The sealed end of a vacuum unit's copper pumping tube is thin and soft. A knock there would let in air and scrap the unit, so it needs a guard.

- The tube is 6 mm round. Its last 2 mm are pinched flat, 8.9 mm wide and 2 mm thick, with a 6 mm taper behind. Another 10 mm behind that is straight.
- The guard goes on endwise, after all hot work, and stays for life.
- The foot of a metal cover comes to 5.7 mm from the tube's axis.
- A strap lies 10 mm above the axis and must not be touched.
- About 105 °C in dry cabinet air. Tube and surroundings are at the same voltage.
- Quantity: 1,000 a year.

Rubber spreads a knock that a hard cap would pass on to the pinch. EPDM stands 105 °C, and a small compression mould suits so simple a shape.

The cap is 11 mm across, which the 5.7 mm to the cover's foot just allows, and 14 mm long. Its closed end is 2 mm thick.

The hole is 12 mm deep, so it covers the flat, the taper and 4 mm of round tube. Its section is a 6.1 mm circle joined to an ellipse 8.95 by 5 mm. The circle centres the cap on the tube and the ellipse lets the wide pinch pass. The section is the same all the way down, so the core pulls straight out. About 1 mm of rubber is left beside the pinch's edges. The room round the flat is filled with adhesive, which holds the cap and supports the pinch. A 1 mm radius finishes the outer end.

The model, in CadQuery:

```python
"""Tube cap. Guards the pinch."""

from math import pi
import cadquery as cq

EDGE = 0.5
CAP_D = 11
CAP_H, CAP_T, CAP_R, CAP_PLAY = 14, 2, 1, 0.1
TUBE_D = 6
TUBE_T = 1
PINCH_W = pi * (TUBE_D - TUBE_T) / 2 + TUBE_T

bore = cq.Workplane("XY").circle((TUBE_D + CAP_PLAY) / 2).extrude(CAP_H - CAP_T)
pinch = (
    cq.Workplane("XY")
    .ellipse((PINCH_W + CAP_PLAY) / 2, TUBE_D / 2 - EDGE)
    .extrude(CAP_H - CAP_T)
)

piece = (
    cq.Workplane("XY")
    .circle(CAP_D / 2)
    .extrude(CAP_H)
    .faces(">Z")
    .edges()
    .fillet(CAP_R)
    .cut(bore.union(pinch))
)

result = piece
```
